We need 2,400 hand levers a year that pull a drone's folding arm onto its stop with 3.2 kN and stay shut in flight. Take the hinge pin as datum, x along the arm and -y outward, in mm. The lever turns on a 6 mm pin at (-22, -34.5), in a clevis slot 12.4 wide whose floor is at y = -27. It has to draw a 12 mm roller at (26, -36.2) toward that pin, and let it go after opening 14°. Shut, it must clear the arm, which starts at x = 8 on this side. The roller's slot there is also 12.4 wide, with its floor at y = -29. From x = 36 a sleeve 56 across follows, with a collar 61 across from x = 104 to 112.

The pull must be adjustable for wear. A catch 7 mm thick pivots on a 4 mm pin at (110, -44.5) in the lever's tail, pushed outward along x at y = -52 by a spring 4.5 mm across and 16.5 mm long when fitted, with its outer end at x = 104.9. A gloved hand should manage with about 70 N.

The lever has to reach round the far side of the roller, so it is a hook, and the pull bends its neck. I mill it from 7075-T6 flat, 12 mm thick to fit the slot. The neck is 18 mm deep with its middle about 17 mm off the line of pull. So 3.2 kN gives 15 MPa of tension and 83 MPa of bending, about 98 MPa in all.

The pull passes 1.7 mm outside the pivot, so load shuts the lever instead of opening it. The hook is 13 mm thick and tapped M6 for a stop screw, whose head bears on the roller and takes up wear. The belly rests on the slot's floor when shut, and a toe meets the same floor at 14°.

The tail runs to x = 116 for leverage; the 70 N is to be tested. Its end has a 7.4 mm slot for the catch, and a 4.8 mm blind hole that guides the spring.

The model, in CadQuery:

```python
"""Latch lever."""

import math
import cadquery as cq


def sin(degrees):
    return math.sin(math.radians(degrees))


def cos(degrees):
    return math.cos(math.radians(degrees))


STOP_X = 8
HEAD_D = 88
LATCH_AT = (-22, -34.5)
LATCH_T = 12
LATCH_FLOOR = -27
LATCH_PIN = 6
LATCH_OPEN = 14
LATCH_NECK, LATCH_TAIL, LATCH_END, PIN_PRESS = (-44, -62), (-40, -56), 116, 0.03
LATCH_REACH, OVER_CENTRE, ROLLER_D, ROLLER_FLOOR = 48, 2, 12, -29  # the load shuts the lever
ROLLER_AT = (LATCH_AT[0] + LATCH_REACH * cos(OVER_CENTRE), LATCH_AT[1] - LATCH_REACH * sin(OVER_CENTRE))
PAD_AT = (ROLLER_AT[0] + ROLLER_D / 2, -35)
HOOK_X = (37, 50)
CATCH_AT = (110, -44.5)
CATCH_SLOT = 7.4
CATCH_FLOOR = 102
CATCH_PIN = 4
CATCH_OPEN = 10
SPRING_Y = -52
SPRING_D = 4.5
SPRING_FITTED = 16.5
SPRING_SEAT = 1
PITCH = {3: 0.5, 4: 0.7, 5: 0.8, 6: 1, 8: 1.25}


def outline(points, plane):
    """A closed wire through points (u, v) or (u, v, corner radius)."""
    corners = []
    for a, b, c in zip(points[-1:] + points, points, points[1:] + points[:1]):
        here, radius = cq.Vector(*b[:2]), b[2] if len(b) > 2 else 0
        if not radius:
            corners.append([here])
            continue
        back, ahead = ((cq.Vector(*p[:2]) - here).normalized() for p in (a, c))
        half = back.getAngle(ahead) / 2
        corners.append([
            here + back * (radius / math.tan(half)),
            here + (back + ahead).normalized() * (radius / math.sin(half) - radius),
            here + ahead * (radius / math.tan(half)),
        ])
    last = corners[0][0]
    wire = plane.moveTo(last.x, last.y)
    for corner in corners:
        if (corner[0] - last).Length > 1e-6:
            wire = wire.lineTo(corner[0].x, corner[0].y)
        if len(corner) == 3:
            wire = wire.threePointArc((corner[1].x, corner[1].y), (corner[2].x, corner[2].y))
        last = corner[-1]
    return wire.close()


def spot(at, angle, x, y):
    """Where (x, y) lies on a piece turned about its pin."""
    return (at[0] + x * cos(angle) - y * sin(angle), at[1] + x * sin(angle) + y * cos(angle))


CATCH_HEEL = spot(CATCH_AT, CATCH_OPEN, CATCH_FLOOR - CATCH_AT[0], -10)  # meets the lever when the catch is open
SPRING_FOOT = CATCH_HEEL[0] + SPRING_SEAT - SPRING_FITTED


def latch_outline():
    """The toe that stops it open, the back, the tail, the hook and its throat, and the belly that stops it shut."""
    (px, py), (throat, back), (tail_in, tail_out), tip = LATCH_AT, LATCH_NECK, LATCH_TAIL, ROLLER_FLOOR - 0.5
    toe = spot(LATCH_AT, LATCH_OPEN, -16, LATCH_FLOOR - py)
    return outline(
        [
            toe, (toe[0], py - 8.5, 5), (px + 6, py - 8.5, 10), (STOP_X + 3, back, 12), (HOOK_X[1], back, 20), (HOOK_X[1] + 20, tail_out, 20),
            (LATCH_END, tail_out, 5), (LATCH_END, tail_in, 3), (HOOK_X[1] + 40, tail_in, 10), (HOOK_X[1] + 30, throat, 10),
            (HOOK_X[1], throat, 2.5), (HOOK_X[1], tip, 1), (HOOK_X[0], tip, 1), (HOOK_X[0], throat, 4), (STOP_X + 9, throat, 6), (STOP_X - 2, py + 1, 6),
            (STOP_X - 2, LATCH_FLOOR, 1), (-2, LATCH_FLOOR), (px, LATCH_FLOOR - 0.5, 6),
        ],
        cq.Workplane("XY", origin=(0, 0, -LATCH_T / 2)),
    )


catch_slot = cq.Workplane("XY", origin=(CATCH_FLOOR, -HEAD_D, 0)).box(
    LATCH_END + 1 - CATCH_FLOOR, HEAD_D, CATCH_SLOT, centered=(False, False, True)
)
pad_thread = (
    cq.Workplane("YZ", origin=(HOOK_X[1], PAD_AT[1], 0))
    .circle(6 / 2)
    .extrude(-(HOOK_X[1] - HOOK_X[0] + 2 * PITCH[6]))
)
spring_hole = (
    cq.Workplane("YZ", origin=(CATCH_FLOOR, SPRING_Y, 0))
    .circle((SPRING_D + 0.3) / 2)
    .extrude(-(CATCH_FLOOR - SPRING_FOOT))
)

lever = (
    latch_outline()
    .extrude(LATCH_T)
    .cut(catch_slot)
    .faces(">Z")
    .workplane(origin=(0, 0, 0))
    .pushPoints([LATCH_AT])
    .hole(LATCH_PIN + 0.03)
    .pushPoints([CATCH_AT])
    .hole(CATCH_PIN - PIN_PRESS)
    .cut(pad_thread)
    .cut(spring_hole)
)

result = lever
```
